A CR2032 cell, 20 mm across and 3.2 mm thick, its edges rounded to 0.3 mm, lies with its negative face on a pad on a circuit board, and needs a positive contact that also holds it there with 1 to 6 N. From the cell's centre the board reaches 12.1 mm to each side, 13.9 mm toward one end and 17.7 mm toward the other; the cell slides in from one side, and a cover's floor lies 4.0 mm from the board. The cover also has four pins of 1.5 mm diameter, 8.5 mm to the sides and 3 mm to the ends of the centre, which come within 3.4 mm of the board, and 8 mm gaps between its ribs toward all four sides. The remote is carried in pockets and gets dropped; 100,000 contacts are needed a year.

Phosphor bronze strip, 0.3 mm thick, is springy, conducts and solders well. At this volume a progressive die pays, and nickel plating keeps the contact clean.

A bridge crosses the cell lengthwise, since its feet reach 12.9 mm from the centre and the board is too narrow for them sideways. It is 14.4 mm wide, to pass between the pins, and stands 3.7 mm high, 0.3 mm short of the cover. The legs clear the cell by 0.2 mm and end in soldered feet with flats of 1.5 x 5 mm. At the bends beside the bridge the cell's rounded edge has only 0.03 mm, less than bending will hold, so the fit is to be tried with cells of full size.

Two fingers, 3.5 x 7 mm, slope toward the cell from the entry side, so the cell lifts them as it slides in to a bent stop. They are formed 0.8 mm beyond their seated position. With the bridge's give I expect about 1.5 N each, to be tested; the root then sees 1.5 x 7 / 0.0525 = 200 MPa, well within spring-hard bronze. All bends have a 0.9 mm radius, three thicknesses, against cracking.

The part in CadQuery (millimetres):

```python
"""Cell retainer. The origin is in line with the cell's centre, on the bridge's face toward the cover; x runs lengthwise, z toward the board, and the cell enters from -y."""

import cadquery as cq
from math import atan, copysign, cos, degrees, radians, sin

CELL_D = 20
CELL_H = 3.2
CELL_PLAY = 0.2
STRIP, BEND_R, HEADROOM = 0.3, 0.9, 0.2
BRIDGE_W, BRIDGE_FLAT, LEG_W, LEG_NECK, FOOT_L = 14.4, 12, 5, 8.8, 1.5
STOP_W, STOP_H, BLANK_R = 3, 2.7, 0.3
FINGER_X = 3
FINGER_W = 3.5
FINGER_ROOT = -4
FINGER_L = 7
FINGER_GAP = 0.5
LEG_X = CELL_D / 2 + CELL_PLAY
RETAINER_H = STRIP + HEADROOM + CELL_H
FINGER_ANGLE = degrees(atan(HEADROOM / FINGER_L))


def mirrored(points):
    """A symmetric outline from its right half."""
    return points + [(-x, y) for x, y in reversed(points) if x]


def finger_windows():
    """The openings for the two spring fingers, each with a tab left at the finger's root."""
    fingers = [(FINGER_X, 0), (-FINGER_X, 0)]
    windows = (
        cq.Workplane("XY", origin=(0, FINGER_ROOT + FINGER_L / 2, 0))
        .pushPoints(fingers)
        .rect(FINGER_W + 2 * FINGER_GAP, FINGER_L + 2 * FINGER_GAP)
        .extrude(STRIP)
    )
    tabs = (
        cq.Workplane("XY", origin=(0, FINGER_ROOT - FINGER_GAP / 2, 0))
        .pushPoints(fingers)
        .rect(FINGER_W, FINGER_GAP)
        .extrude(STRIP)
    )
    return windows.cut(tabs)


def bridge_points(leg_end, stop_end):
    """Right half of the retainer's outline in the flat."""
    return [(BRIDGE_FLAT / 2, -BRIDGE_W / 2), (LEG_NECK, -LEG_W / 2), (leg_end, -LEG_W / 2), (leg_end, LEG_W / 2), (LEG_NECK, LEG_W / 2),
            (BRIDGE_FLAT / 2, BRIDGE_W / 2), (STOP_W / 2, BRIDGE_W / 2), (STOP_W / 2, stop_end)]


def bent_strip(plane, start, moves, width):
    """Strip that leaves the bridge at start along the workplane's x: each move is a bend (up is positive) and the straight after it."""
    strip = plane
    low, high = -STRIP / 2, STRIP / 2
    x, y, way = start, STRIP / 2, 0
    for angle, straight in moves:
        bend = copysign(BEND_R + STRIP / 2, angle)
        cx, cy = x - bend * sin(way), y + bend * cos(way)
        end = way + radians(angle)
        mid = (way + end) / 2

        def at(side, heading, along=0):
            """Point beside the strip's middle line, at a heading in the bend or along the straight."""
            r = bend - side
            return (cx + r * sin(heading) + along * cos(heading),
                    cy - r * cos(heading) + along * sin(heading))

        strip = (
            strip.moveTo(*at(low, way))
            .threePointArc(at(low, mid), at(low, end))
            .lineTo(*at(low, end, straight))
            .lineTo(*at(high, end, straight))
            .lineTo(*at(high, end))
            .threePointArc(at(high, mid), at(high, way))
            .close()
            .extrude(width / 2, both=True)
        )
        (x, y), way = at(0, end, straight), end
    return strip


LEG_MOVES = [(90, RETAINER_H - 2 * (BEND_R + STRIP)), (-90, FOOT_L)]
STOP_MOVES = [(90, STOP_H - BEND_R - STRIP)]
FINGER_MOVES = [(FINGER_ANGLE, FINGER_L - radians(FINGER_ANGLE) * (BEND_R + STRIP / 2))]

# Positive contact for a CR2032 cell; its fingers are drawn as they sit on the cell
clip = (
    cq.Workplane("XY")
    .polyline(mirrored(bridge_points(LEG_X - BEND_R, LEG_X - BEND_R)))
    .close()
    .extrude(STRIP)
    .edges("|Z")
    .filter(lambda e: max(abs(e.Center().x), e.Center().y) < LEG_X - BEND_R - 0.01)
    .fillet(BLANK_R)
    .cut(finger_windows())
)
leg = bent_strip(cq.Workplane("XZ"), LEG_X - BEND_R, LEG_MOVES, LEG_W)
clip = clip.union(leg).union(leg.rotate((0, 0, 0), (0, 0, 1), 180))
clip = clip.union(bent_strip(cq.Workplane("YZ"), LEG_X - BEND_R, STOP_MOVES, STOP_W))
for x in (FINGER_X, -FINGER_X):
    clip = clip.union(bent_strip(cq.Workplane("YZ", origin=(x, 0, 0)), FINGER_ROOT, FINGER_MOVES, FINGER_W))

result = clip
```
